This is the last mechanical limit of a robot's shoulder joint: a piece that stands in the fixed cheek and runs in a groove of the moving hub.

Depths count from the cheek's outer seat. The aluminium cheek ends at 14 mm and the hub begins at 16. The hub's arc groove lies at radius 33 mm, is 13 mm wide and has its floor at 30.5. At both ends of the groove there are rubber pads from 16 to 28, then bare metal down to the floor.

After your piece is in, a steel flange of Ø68, centred on the joint, is screwed onto the outer seat. The cheek can be drilled to suit you.

A runaway arm presses the pads with 3.5 kN, centred at 22 mm, from either side. Once they are crushed, the metal must stop it. 400 a year.

The force acts 8 mm beyond the cheek, so the pin must bear 3.5 kN × 8 mm = 28 N m. I nearly fill the groove with an 11.98 mm shank, which keeps 0.5 mm free on each side. Its section modulus is 169 mm³, so the stress is about 165 MPa, moderate for 42CrMo4.

The aluminium seat is the tighter place. Over 14 mm of depth the push gives 21 MPa and the tilt another 134, about 155 MPa at the edge. A thinner pin would raise that, which is the second reason for 12 mm.

The pin is 30 mm long. It ends 0.5 mm above the groove's floor and overlaps the metal end by 2 mm, of which the tip's chamfer leaves 1.5 mm to bear; a blow there needs a test.

A head of 13.96 × 2 mm lies flush in the cheek, where the flange's edge covers part of it. That traps the pin with no thread or press fit. It is a plain turned piece with a chamfered tip.

The model, in build123d:

```python
"""Long stop pin of the shoulder joint, J2. Its head is trapped by the steel flange. The crushed pads put 165 MPa in the pin and 155 on its seat."""

from build123d import *

LEAD_IN = 0.5
SLIP = 0.04
BEARING_SLIP = 0.02
STUB_SEAT = -47
STOP_D = 12
STOP_HEAD = (14, 2)
STOP_PLAY = 0.5
STOP_FLOOR = {"J2": -16.5, "J3": -24}


def turned(*profile):
    """A solid of revolution about z from corners (diameter, z); a third number chamfers the corner, or rounds it if negative."""
    with BuildPart() as body:
        with BuildSketch(Plane.XZ) as section:
            Polygon(*[(d / 2, z) for d, z, *_ in profile], align=None)
            for d, z, size in (corner for corner in profile if len(corner) == 3):
                corner = section.vertices().sort_by_distance((d / 2, z, 0))[0]
                chamfer(corner, size) if size > 0 else fillet(corner, -size)
        revolve(axis=Axis.Z)
    return body.part


def stop_pin_section(joint):
    (head, height), d, length = STOP_HEAD, STOP_D - BEARING_SLIP, STOP_FLOOR[joint] - STUB_SEAT - STOP_PLAY
    return [(0, length), (d, length, LEAD_IN), (d, height), (head - SLIP, height), (head - SLIP, 0), (0, 0)]


joint = "J2"

with BuildPart() as pin:
    add(turned(*stop_pin_section(joint)))

result = pin.part
```
